A set screw holds the handle of a kitchen mixer tap, and its access hole must be closed against water and dirt.

- The hole is 5.6 mm across, in the wall of a 50 mm drum. The wall is about 1.7 mm thick there.
- Behind the wall is free space, down to 5 mm below the drum's surface.
- The plug must stay in when the tap is wiped.
- It must come out by hand, without a tool, when the valve is changed, and go back in.
- Water to 60 °C, soap and cleaners.
- It may show as a small dark dot.
- 30,000 a year.

Holding against a cloth but yielding to a finger calls for something soft, so the plug is compression moulded in EPDM, which stands hot water and soap.

The shank is 5.7 mm, 0.1 mm over the hole, and closes it all round. Behind the wall a bead swells to 6.2 mm and keeps the plug in. The bead slopes both ways, so it pushes in and pulls out without tearing, and it also strips out of the mould. A 3 mm hollow in the shank lets the bead give as it passes the hole.

The head is 6.5 mm across and only 0.8 mm high, with a rounded edge; a fingernail gets under it. It therefore stands proud of the drum. The whole shank is 3.6 mm long and stays well inside the free space.

CAD program (FreeCAD, mm):

```python
"""Plug."""

import FreeCAD as App
import Part
from FreeCAD import Vector

DRUM_WALL = 1.8
PLUG_HEAD_D = 6.5
PLUG_HEAD_H = 0.8
PLUG_D, PLUG_L, PLUG_GRIP, PLUG_BORE = 5.6, 3.6, 0.1, 3  # its hole in the drum, and its hollow shank
BEAD_D, BEAD_AT = 6.2, 2.5  # a bead behind the drum's wall, sloped both ways

head, shank = PLUG_HEAD_D / 2, (PLUG_D + PLUG_GRIP) / 2
points = [
    (0, -PLUG_HEAD_H), (PLUG_BORE / 2, -PLUG_HEAD_H), (PLUG_BORE / 2, -PLUG_L), (shank - 0.4, -PLUG_L), (BEAD_D / 2, -BEAD_AT),
    (shank, -DRUM_WALL), (shank, 0), (head, 0), (head, PLUG_HEAD_H), (0, PLUG_HEAD_H),
]
profile = Part.Face(Part.makePolygon([Vector(x, 0, z) for x, z in points + points[:1]]))
plug = profile.revolve(Vector(0, 0, 0), Vector(0, 0, 1), 360)
rim = [e for e in plug.Edges if e.BoundBox.ZMin > PLUG_HEAD_H - 0.01]
plug = plug.makeFillet(PLUG_HEAD_H - 0.2, rim)

result = plug
Part.show(result)
```
